Front end shield of a 49 kg servomotor. It carries the motor on the machine and holds the front bearing. Datum: the mounting face, z = 0, with z into the motor.

- Machine: 192 mm square face, centring bore 130 H7 and 5 deep, four M12 screws on a 215 circle at 45°.
- Motor housing: flat end at z = 17, bore 171, M8 threads at (±78, ±52), a 4 mm dowel at (0, -90) standing out 5. The joint takes an O-ring of 2.5 cord.
- Steel bearing ring: 98.1 outside, z = 11 to 42, pressed in by 0.1.
- Shaft seal 52 x 7, from z = 2. The shaft is 35 across as far as z = 14, and 40 behind that.
- Winding ends: 119 to 159 across, from z = 37. The rotor begins at z = 43.
- Loads: 3.5 kN across at z = 28.5; 148 N m about the axis.
- Splashed coolant, IP65, about 100 °C.
- 3,000 a year.

The shield must join a flat flange to a deep bearing bore, and stay clear of the winding. Gravity die casting in A356 suits 3,000 a year and takes thick and thin sections together. The outer edge has 1° of draft, the inner walls 2°, and machined faces 1.5 mm of stock.

The hub is 112 across, which leaves 7 mm of wall round the bearing ring and passes inside the winding's ends. An 11 mm web joins it to the rim, and eight 7 mm ribs stiffen that web against the 3.5 kN.

The front is turned with a 130 spigot, 4 high, so it cannot bottom in the machine's 5 mm recess. The rear has a 170.9 spigot, 10 long. Its groove is 167 across, which squeezes the 2.5 cord to 2.0 in the housing.

M8 heads sink into counterbores 9 deep, below the mounting face, with 8 mm of metal under them. The M12 screws get 14 mm holes.

CAD program (build123d, mm):

```python
"""Flange shield."""

import math
from build123d import *

CAST_DRAFT = 2  # gravity die castings
CAST_STOCK = 1.5  # on their machined faces
CAST_FILLET = 3
LEAD_IN = 0.5  # chamfer of bores and spigots
FLANGE = 192
FLANGE_T = 17
FLANGE_CORNER = 18
SPIGOT_D = 130
SPIGOT_H = 4
MOUNT_PCD = 215
MOUNT_D = 14
RECESS_D = 116  # round the shaft
RECESS_AT = 3
SEAL_BOSS_D, SEAL_AT = 66, 2  # boss and seal lie behind the shaft's shoulder, clear of a coupling's hub
FRONT_HUB_D = 112  # hub, web and ribs, on the side toward the motor
FRONT_HUB_AT = 42
FRONT_WEB_AT = 11
FRONT_RIBS = 8
RIB_T, RIB_FILLET = 7, 1.5
SHAFT_HOLE_D = 42
REGISTER_D = 171  # the housing's bore, which takes the rear spigot
REGISTER_PLAY = 0.1
REGISTER_L = 10
REGISTER_BORE = 159
CORD_GROOVE_W = 3.4
CORD_GROOVE_D = 167
TIE_X, TIE_Y = 78, 52  # corner screws
TIES = [(sx * TIE_X, sy * TIE_Y) for sx in (1, -1) for sy in (1, -1)]
TIE_SINK_D, TIE_SINK = 14.5, 9  # counterbores in the flange face
DOWEL_D = 4
DOWEL_Y = -90
DOWEL_DEPTH, DOWEL_PLAY = 7, 0.1
CLEAR = {3: 3.4, 4: 4.5, 5: 5.5, 6: 6.6, 8: 9}
DRILL_POINT = 140
SEAT_D = 98
SEAT_AT = 11
SEAL = (35, 52, 7)  # DIN 3760
SEAL_DEPTH = SEAL_AT + SEAL[2]


def tan(degrees):
    return math.tan(math.radians(degrees))


def turned(*outline):
    """A body of revolution about z. Each corner is (diameter, z) or (diameter, z, fillet radius)."""
    with BuildPart() as body:
        with BuildSketch(Plane.XZ) as half:
            Polygon(*[(corner[0] / 2, corner[1]) for corner in outline], align=None)
            for d, z, *radius in outline:
                if radius:
                    fillet(half.vertices().sort_by_distance((d / 2, z))[0], radius[0])
        revolve(axis=Axis.Z)
    return body.part


def drilled(d, depth):
    """A blind hole down from z = 0, with the drill's point."""
    return turned((0, 0), (d, 0), (d, -depth), (0, -depth - d / 2 / tan(DRILL_POINT / 2)))


def facing_front(x, y, z):
    return Location((x, y, z), (180, 0, 0))


def register_outline(way):
    """A shield's spigot with its O-ring groove, from the shoulder at z = 0 to its tip; way is +1 or -1."""
    d, near, far = REGISTER_D - REGISTER_PLAY, (REGISTER_L - CORD_GROOVE_W) / 2, (REGISTER_L + CORD_GROOVE_W) / 2
    corners = [(d, 0), (d, near), (CORD_GROOVE_D, near), (CORD_GROOVE_D, far), (d, far), (d, REGISTER_L - LEAD_IN), (d - 2 * LEAD_IN, REGISTER_L)]
    return [(d, way * z) for d, z in corners]


def flange_casting():
    """The flange shield as it leaves the die, parted at its front face."""
    lean, s = 2 * tan(CAST_DRAFT), CAST_STOCK
    back, ring_end, hub_end, nose = FLANGE_T + s, FLANGE_T + REGISTER_L + s, FRONT_HUB_AT + s, -SPIGOT_H - s
    with BuildPart() as casting:
        with BuildSketch(Plane.XY.offset(-s)) as square:
            Rectangle(FLANGE, FLANGE)
            chamfer(square.vertices(), FLANGE_CORNER)
            fillet(square.vertices(), CAST_FILLET)
            Circle(REGISTER_D / 2, mode=Mode.SUBTRACT)
        extrude(amount=back + s, taper=CAST_DRAFT / 2)
        ring_d, bore_d, core_d = REGISTER_D + 2 * s, SEAT_D - 2 * s, SHAFT_HOLE_D - 2 * s
        add(turned(
            (core_d + lean * (SEAT_AT + s), SEAL_AT - s), (SEAL_BOSS_D, SEAL_AT - s), (SEAL_BOSS_D + 4, RECESS_AT, CAST_FILLET), (RECESS_D - 4, RECESS_AT, CAST_FILLET), (RECESS_D, nose),
            (SPIGOT_D + 2 * s, nose), (SPIGOT_D + 2 * s + 1, -s, 2), (ring_d + 8, -s), (ring_d + 8, back), (ring_d + 1, back, 2), (ring_d, ring_end), (REGISTER_BORE, ring_end),
            (REGISTER_BORE - lean * (ring_end - FRONT_WEB_AT), FRONT_WEB_AT, CAST_FILLET), (FRONT_HUB_D + lean * (hub_end - FRONT_WEB_AT), FRONT_WEB_AT, CAST_FILLET),
            (FRONT_HUB_D, hub_end), (bore_d, hub_end), (bore_d - lean * (hub_end - SEAT_AT), SEAT_AT + s, 2), (core_d, SEAT_AT + s)))
        with BuildSketch(Plane.XY.offset(FRONT_WEB_AT - 1)):
            with PolarLocations((FRONT_HUB_D + REGISTER_BORE) / 4, FRONT_RIBS):
                Rectangle((REGISTER_BORE - FRONT_HUB_D) / 2 + 4, RIB_T)
        extrude(amount=FLANGE_T + REGISTER_L - FRONT_WEB_AT - 2, taper=CAST_DRAFT)
        fillet(casting.edges(Select.NEW), RIB_FILLET)
    return casting.part


far, c, tip = 2 * FLANGE, LEAD_IN, FLANGE_T + REGISTER_L
with BuildPart() as shield:
    add(flange_casting())
    # front: mounting face, centring spigot and seal bore
    add(turned((far, 0), (SPIGOT_D, 0), (SPIGOT_D, c - SPIGOT_H), (SPIGOT_D - 2 * c, -SPIGOT_H), (RECESS_D - 8, -SPIGOT_H), (RECESS_D - 8, SEAL_AT), (SEAL[1] + 2 * c, SEAL_AT), (SEAL[1], SEAL_AT + 2 * c),
               (SEAL[1], SEAL_DEPTH), (0, SEAL_DEPTH), (0, -2 * SPIGOT_H), (far, -2 * SPIGOT_H)), mode=Mode.SUBTRACT)
    # rear: joint face, spigot and the bore for the steel seat
    add(turned((far, FLANGE_T), *[(d, FLANGE_T + z) for d, z in register_outline(1)], (REGISTER_BORE - 4, tip), (REGISTER_BORE - 4, FRONT_HUB_AT), (SEAT_D + 2 * c, FRONT_HUB_AT),
               (SEAT_D, FRONT_HUB_AT - c), (SEAT_D, SEAT_AT), (SHAFT_HOLE_D, SEAT_AT), (SHAFT_HOLE_D, 0), (0, 0), (0, 2 * FRONT_HUB_AT), (far, 2 * FRONT_HUB_AT)), mode=Mode.SUBTRACT)
    with PolarLocations(MOUNT_PCD / 2, 4, start_angle=45):
        add(turned((0, 0), (MOUNT_D + 2 * c, 0), (MOUNT_D, c), (MOUNT_D, FLANGE_T - c), (MOUNT_D + 2 * c, FLANGE_T), (0, FLANGE_T)), mode=Mode.SUBTRACT)
    with Locations(*[facing_front(x, y, 0) for x, y in TIES]):
        CounterBoreHole(CLEAR[8] / 2, TIE_SINK_D / 2, TIE_SINK, depth=FLANGE_T)
    with Locations((0, DOWEL_Y, FLANGE_T)):
        add(drilled(DOWEL_D + DOWEL_PLAY, DOWEL_DEPTH), mode=Mode.SUBTRACT)

result = shield.part
```
